The floor and side walls of a power module slide into a bay 76.6 mm wide, 60,000 a year. In mm from mid-width (x), rear end (y) and underside (z), they hold a circuit board at z 4 on M3 points at (±31.5, 4.8), (13, 79), (-27.5, 85), (-28, 133), (31.5, 155), (31.5, 274), (-28, 296), its contacts reaching y -8; a full-height fan at x -35.3 to 4.7, y 307 to 335; a front plate 74 wide, fixed at y 331.3, z 7.5 and 34.5; two 4 mm handle pivots at y 344.5, z 21, sharing 80 N; and, at +x, a latch tooth at y 316.5 to 324.5, z 29.2 to 37.2, its spring fixed at y 289 and 297, z 33.2. The lid meets the walls at z 30 up to y 268, and ahead of that lies between them with its top at z 40.4; its feet, tops at z 28.7, slide 5 forward to lock at y 76, 158 and 240, and one screw enters at (32.8, 287, 39.4).

One U-shaped channel does all of this, 76 mm wide outside and 74 inside. At 60,000 a year it comes off a progressive die, in 1 mm galvanised DX51D. That is the thinnest sheet that holds the usual clinched standoffs, and it needs no finish.

- **Fan:** it is nearly as tall as the case, so the floor is cut away there with at least 0.5 mm to spare.
- **Rear ears:** the walls run 10 mm past the rear end, 2 mm beyond the board's contacts, to guide the case and shield them.
- **Lid:** six tongues, 5.9 mm long, turn inward at z 29 to 30 for the feet to slide under. The feet bear in the tongues' bends. Walls formed upright would only touch the feet, and any error could leave the lid loose. So they are formed 0.5° further in, which is 0.2 mm at the feet, and they spring against the feet and draw the lid down. The program shows them upright, as the feet and the front plate hold them. A bent tab with a drawn collar gives the lid's screw 2.1 mm of thread.
- **Handle:** each pivot ear is 12 mm high. Its countersink leaves a 0.3 mm land, and 40 N on 4 × 0.3 mm is 33 MPa.
- **Latch:** a 9.3 × 9 mm window clears the tooth.

Holes in the walls are countersunk, because the bay leaves 0.3 mm a side.

CAD program (FreeCAD, mm):

```python
"""Base."""

import math

import FreeCAD as App
import Part
from FreeCAD import Vector

WIDTH, LENGTH, REAR_H, FRONT_H = 76, 336, 38.5, 40.4
T, R = 1, 1  # sheet and inner bend radius; 1 is the least that clinched parts take
BEND, RELIEF, TIGHT_R = T + R, 1.2, 0.8  # catches are bent tight
OUT = WIDTH / 2
IN = OUT - T
SEAM, STEP_Y = 30, 269
GUIDE_L, GUIDE_LOW, GUIDE_TOP = 10, 0.7, 19.5
PIVOT_Y, PIVOT_Z, EAR_R = LENGTH + 8.5, 21, 6
HOOKS_Y, HOOK_L = (66.5, 148.5, 230.5), 16.5  # a hook of the cover and a catch of the base at each; their reliefs are longer
NECK_L = 7
CATCH_X = 35.1
COVER_SCREWS, SCREW_TAB = [(10.2, 331), (32.8, 287)], 10
SINK_D, SINK_HOLE, COLLAR_H = 5.6, 4.2, 1.1  # countersinks and tapped collars
RIVET_Y, RIVET_Z, RIVET_HOLE = 331.3, (7.5, 34.5), 2.6
HEAD_SINK = 4.8
HEAD_CONE = 120
STANDOFF_HOLE = 4.2
FAN_CUT_X, FAN_CUT_Y = 5.4, 306.5
LEAF_W = 8
LEAF_Z = 33.2
LEAF_RIVETS = (289, 297)
RIVET_SINK = 4
LEAF_LOW = LEAF_Z - LEAF_W / 2
TOOTH_Y = (316.5, 324.5)
PLAY = 0.5
BOARD_SCREWS = [(-31.5, 4.8), (31.5, 4.8), (-28, 133), (31.5, 155), (-28, 296), (31.5, 274), (-27.5, 85), (13, 79)]


def outline(*corners):
    """A face from its corners, each (u, v) or (u, v, radius)."""
    points = [Vector(corner[0], corner[1], 0) for corner in corners]
    rounds = []  # start, middle and end of the arc at each corner
    for i, (corner, point) in enumerate(zip(corners, points)):
        if not any(corner[2:]):
            rounds.append((point, None, point))
            continue
        radius = corner[2]
        before = (points[i - 1] - point).normalize()
        after = (points[(i + 1) % len(points)] - point).normalize()
        half = before.getAngle(after) / 2
        reach = radius / math.tan(half)
        middle = point + (before + after).normalize() * (radius / math.sin(half) - radius)
        rounds.append((point + before * reach, middle, point + after * reach))
    edges = []
    for (start, middle, end), following in zip(rounds, rounds[1:] + rounds[:1]):
        if middle is not None:
            edges.append(Part.Arc(start, middle, end).toShape())
        edges.append(Part.LineSegment(end, following[0]).toShape())
    return Part.Face(Part.Wire(edges))


def window(u0, u1, v0, v1, radius=0):
    return outline((u0, v0, radius), (u1, v0, radius), (u1, v1, radius), (u0, v1, radius))


def bent(*points, t=T, r=R):
    """The section of a bent sheet, from the corners of its middle line."""
    points = [Vector(u, v, 0) for u, v in points]
    ways = [(b - a).normalize() for a, b in zip(points, points[1:])]
    skins = {1: [], -1: []}
    for point, before, after in zip(points, ways[:1] + ways, ways + ways[-1:]):
        turn = before.cross(after).z
        for side, skin in skins.items():
            corner = point + Vector(0, 0, side * t / 2).cross(before + after) * (1 / (1 + before.dot(after)))
            skin.append((corner.x, corner.y, 0 if before is after else r if turn * side > 0 else r + t))
    return outline(*skins[-1], *reversed(skins[1]))


def across(section, y, length):
    """A section in the x-z plane at y, extruded toward the rear."""
    section.Placement = App.Placement(Vector(0, y, 0), App.Rotation(Vector(1, 0, 0), 90))
    return section.extrude(Vector(0, -length, 0))


def upright(section, x):
    """A section in the y-z plane, as thick as the sheet from x on."""
    section.Placement = App.Placement(Vector(x, 0, 0), App.Rotation(Vector(1, 1, 1), 120))
    return section.extrude(Vector(T, 0, 0))


def sunk_hole(side, y, z, hole, sink, angle):
    """A hole through a wall, countersunk from its outer face."""
    start, inward = Vector(side * OUT, y, z), Vector(-side, 0, 0)
    depth = (sink - hole) / 2 / math.tan(math.radians(angle / 2))
    cone = Part.makeCone(sink / 2, hole / 2, depth, start, inward)
    return Part.makeCylinder(hole / 2, T, start, inward).fuse(cone)


def wall_outline(side):
    """One wall of the base in (y, z), from the rear guide ear over the top to the handle's ear."""
    corners = [(0, BEND), (-RELIEF, BEND), (-RELIEF, GUIDE_LOW, 0.5), (-GUIDE_L, GUIDE_LOW, 2), (-GUIDE_L, GUIDE_TOP, 2), (0, GUIDE_TOP, 1.5), (0, SEAM, 0.5)]
    root = SEAM - T - TIGHT_R - 0.5
    for y in HOOKS_Y:
        corners += [(y + NECK_L + RELIEF, SEAM), (y + NECK_L + RELIEF, root), (y + HOOK_L, root), (y + HOOK_L, SEAM)]
    corners += [(STEP_Y - 0.5, SEAM), (STEP_Y - 0.5, REAR_H - 0.5, 1), (STEP_Y + 2, FRONT_H, 1)]
    if side > 0:
        y0, y1 = (COVER_SCREWS[1][1] + s * (SCREW_TAB / 2 + RELIEF) for s in (-1, 1))
        corners += [(y0, FRONT_H), (y0, FRONT_H - T - BEND - 0.5), (y1, FRONT_H - T - BEND - 0.5), (y1, FRONT_H)]
    top, low, tip = PIVOT_Z + EAR_R, PIVOT_Z - EAR_R, PIVOT_Y + EAR_R
    return outline(*corners, (LENGTH, FRONT_H, 1), (LENGTH, top, 1), (tip, top, EAR_R - 0.1), (tip, low, EAR_R - 0.1), (LENGTH, low, 1), (LENGTH, BEND))


# the walls are formed 0.5 degrees further in, and drawn upright, as the lid's feet and the front plate hold them
mid = OUT - T / 2
base = across(bent((-mid, BEND + 1), (-mid, T / 2), (mid, T / 2), (mid, BEND + 1)), LENGTH, LENGTH)
# the fan hangs through the floor
base = base.cut(window(-OUT - 5, FAN_CUT_X, FAN_CUT_Y, LENGTH + 5, 1).extrude(Vector(0, 0, BEND)))

for side in (-1, 1):
    base = base.fuse(upright(wall_outline(side), side * mid - T / 2))
    for y in HOOKS_Y:  # catches for the cover's hooks
        catch = bent((side * mid, SEAM - BEND - 1), (side * mid, SEAM - T / 2), (side * CATCH_X, SEAM - T / 2), r=TIGHT_R)
        base = base.fuse(across(catch, y + HOOK_L - RELIEF, HOOK_L - NECK_L - 3 * RELIEF))
    base = base.cut(sunk_hole(side, PIVOT_Y, PIVOT_Z, SINK_HOLE, SINK_D, 90))

# tab for a cover screw
x, y = COVER_SCREWS[1]
tab = bent((mid, FRONT_H - T - BEND - 1), (mid, FRONT_H - 1.5 * T), (x - 4, FRONT_H - 1.5 * T))
base = base.fuse(across(tab, y + SCREW_TAB / 2, SCREW_TAB))
# a drawn collar with its M3 thread, hanging under the tab
base = base.fuse(Part.makeCylinder(1.5 + T / 2, COLLAR_H, Vector(x, y, FRONT_H - 2 * T - COLLAR_H)))
base = base.cut(Part.makeCylinder(1.5, T + 2, Vector(x, y, FRONT_H - T), Vector(0, 0, -1)))

for side in (-1, 1):
    for z in RIVET_Z:
        base = base.cut(sunk_hole(side, RIVET_Y, z, RIVET_HOLE, HEAD_SINK, HEAD_CONE))

# the latch's window, and its rivets, flush for the bay
latch = window(TOOTH_Y[0] - PLAY, TOOTH_Y[1] + PLAY + 0.3, LEAF_LOW - PLAY, LEAF_LOW + LEAF_W + PLAY, 0.5)
base = base.cut(upright(latch, IN))
for y in LEAF_RIVETS:
    base = base.cut(sunk_hole(1, y, LEAF_Z, RIVET_HOLE, RIVET_SINK, 90))

for x, y in BOARD_SCREWS:
    base = base.cut(Part.makeCylinder(STANDOFF_HOLE / 2, T, Vector(x, y, 0)))

result = base.removeSplitter()
Part.show(result)
```
